In a cup gripper a slider moves along the centreline and works two fingers, one on each side, through a pair of these. Positions are (out from the centreline, ahead of the gripper's rear face) in mm.

The slider's pin travels from (31, 10), fingers open, to (31, 29), fingers shut. The finger's pin must then go from (49.7, 43.1) to (30.8, 67). Both pins are 3 mm screws.

At the finger the part works in a fork with a 12 mm gap and shares it with a crank that fills the upper half. That leaves 6.2 mm of height. The slider has a step 5.9 mm high; its shoulder is 7 mm from the pin.

The slider can push with 110 N before its motor stalls, half of it on each side. Pivots run dry. Twenty a year.

The two pins lie 38 mm apart in both end positions, so a rigid straight bar of that length does it.

The load is greatest with the fingers open, when the bar stands 29° off the slider's path: 55 / cos 29° = 63 N. That is little, so it is printed in solid PETG, flat on the bed. Push and pull then run along the layers, and the pivot holes stand upright and come out round.

The bar is 8 mm wide with full round ends. Its 4 mm end radius clears the slider's shoulder by 3 mm. At 5.5 mm thick it leaves 0.3 mm to the fork and 0.4 mm to the crank, so nothing rubs hard.

The 3.3 mm holes turn freely on the 3 mm screws. Beside a hole 4.7 x 5.5 mm is left, which sees 2.4 MPa; the pin presses with 3.8 MPa.

The model, in OpenSCAD:

```openscad
// Drive link. x runs from the slider's pin to the finger's; z = 0 is the middle of the fork's gap, and the crank lies above.

$fn = 96;

PLAY = 0.3;
JAW_GAP = 12;
DRIVE_LINK = 38;
LINK_R = 4;
PIVOT_D = 3.3;
LINK_TOP = JAW_GAP / 2 - PLAY;
LINK_SPLIT = 0.2;
eps = 0.01;

z0 = -LINK_TOP;
z1 = -LINK_SPLIT;

// Holes down from each place.
module holes(places, d, depth) {
    for (p = places)
        translate([p[0], p[1], p[2] - depth])
            cylinder(d = d, h = depth + eps);
}

// Two circles along x and the straight flanks between them.
module two_ends(r0, r1, span) {
    hull() {
        circle(r0);
        translate([span, 0]) circle(r1);
    }
}

difference() {
    translate([0, 0, z0])
        linear_extrude(z1 - z0)
            two_ends(LINK_R, LINK_R, DRIVE_LINK);
    holes([for (x = [0, DRIVE_LINK]) [x, 0, z1]], PIVOT_D, JAW_GAP);
}
```
